A slider inside a pruner's inner tube draws a pawl, which pulls the blade's drive bar.

Datum: tube axis, x forward; x = 0 at the lock pin, handles open.

- Tube: 18.9 mm bore centred at y = −0.3, with a flat along one side at z = −7.5. Two ledges, 11.6 mm apart, have their tops at y = −1.2; the drive bar runs below.
- Pull rod: 10 mm, ending at x = −35, y = 3.9, with an M6 stud reaching 15 mm further.
- Pawl: 5 mm thick, x = −11 to 79, on a 4 mm dowel at (75, 3.1). Its tooth works downward, and it swings up 2.6°.
- Pawl spring: 5 mm across, 3.2 mm long, under the pawl at x = −8.1; its top is at y = 2.9.
- Lock pin: 7.9 mm, fixed along the pole, coming from above to y = 5.3 while the slider moves 37 mm rearward.
- Pull 3.2 kN; greased, damp; 12,000 a year.

One small block needs a round back, a deep slot, a spring seat and a threaded end. Zinc die-casting gives all of that nearly finished. Only the dowel hole and the M6 thread are machined.

The base is 14.6 mm wide, so it rests 1.5 mm on each ledge, with 0.1 mm of play below. The back follows the bore at 9.3 mm radius.

The pawl's slot is 5.4 mm wide at the base and opens upward with the draft. It leaves about 4.4 mm of wall on each side at the dowel. A dowel that ends just inside the faces bears with 3,200/(2 × 4.2 × 4) = 95 MPa. A thin bridge across the slot seats the spring.

A wider groove along the top clears the lock pin. Its floor lies 0.6 mm below the pin's tip, so the pin presses only on the pawl. The groove runs to x = 45, past the 41 mm that stroke and pin radius need. The two rails left beside it carry about 50 MPa in plain tension. The rod pulls 1.3 mm above their centre, which adds 3,200 × 1.3 × 5.3/325 = 68 MPa of bending at their top edges. That makes about 118 MPa, roughly half of what die-cast zinc yields at.

The part in OpenSCAD (millimetres):

```openscad
// Coupler.

$fn = 96;
eps = 0.01;

BORE_Y = -0.3;
LEDGE_Y = -1.2;
SLIDE_PLAY = 0.1;
DIE_DRAFT = 1.5;
LOCK_TIP = 5.3;
LOCK_HOLE = 8.2;
ROD_Y = 3.9;
ROD_THREAD = 6;
ROD_TAP = 17;
COUPLER_R = 9.3;
COUPLER_HALF = 7.3;
COUPLER_SLOT = 5.4;
COUPLER_REAR = -35;
COUPLER_FRONT = 84;
COUPLER_LOW = LEDGE_Y + SLIDE_PLAY;
GROOVE_END = 45;
DOWEL_SEAT = 3.98;
PAWL_AT = [75, 3.1];
PAWL_NOSE = 2.9;
PAWL_SPRING_OUTER = 5;
PAWL_SPRING_FITTED_LENGTH = 3.2;
PAWL_SPRING_X = -8.1;

// A prism along Z, `half` to each side at height y, that narrows upward by the draft.
module drafted(half, y, draft = DIE_DRAFT) {
    low = half - (-40 - y) * tan(draft);
    high = half - (80 - y) * tan(draft);
    intersection() {
        linear_extrude(4 * half, center = true) children();
        rotate([0, -90, 0])
            linear_extrude(400, center = true)
                polygon([[low, -40], [high, 80], [-high, 80], [-low, -40]]);
    }
}

// The room for the pawl, with the bridge that seats its spring, and the groove that clears the lock pin.
module coupler_slot() {
    seat = PAWL_NOSE - PAWL_SPRING_FITTED_LENGTH;
    x = PAWL_SPRING_X;
    r = PAWL_SPRING_OUTER / 2 + 0.15;
    floor_y = LOCK_TIP - 0.6;

    drafted(COUPLER_SLOT / 2, COUPLER_LOW, -DIE_DRAFT)
        polygon([
            [x - r - 1.7, 12], [x - r - 1.3, 1.6], [x - r - 0.1, 1.6], [x - r, seat],
            [x + r, seat], [x + r + 0.1, 1], [x + r + 0.9, 1], [x + r + 1, COUPLER_LOW - eps],
            [COUPLER_FRONT - 4.4, COUPLER_LOW - eps], [COUPLER_FRONT - 4, 12]
        ]);

    drafted(LOCK_HOLE / 2 + 0.2, floor_y, -DIE_DRAFT)
        offset(r = 1) offset(delta = -1)
            polygon([[-6.5, 12], [-5.5, floor_y], [GROOVE_END, floor_y], [GROOVE_END + 3, 12]]);
}

module coupler_casting() {
    rear = COUPLER_REAR;
    front = COUPLER_FRONT;
    difference() {
        intersection() {
            drafted(COUPLER_HALF, COUPLER_LOW)
                polygon([[rear, COUPLER_LOW], [front, COUPLER_LOW], [front - 0.4, 12], [rear, 12]]);
            // barrel
            translate([0, BORE_Y, 0])
                rotate([0, 90, 0])
                    cylinder(h = 200, r = COUPLER_R, center = true, $fn = 192);
        }
        coupler_slot();
    }
}

module dowel_hole() {
    translate(PAWL_AT) cylinder(h = 40, d = DOWEL_SEAT, center = true);
}

module rod_hole(d, depth) {
    translate([COUPLER_REAR - eps, ROD_Y, 0])
        rotate([0, 90, 0])
            cylinder(h = depth + eps, d = d);
}

difference() {
    coupler_casting();
    dowel_hole();
    rod_hole(ROD_THREAD, ROD_TAP);          // thread
    rod_hole(ROD_THREAD - 1, ROD_TAP + 2);  // tap drill
}
```
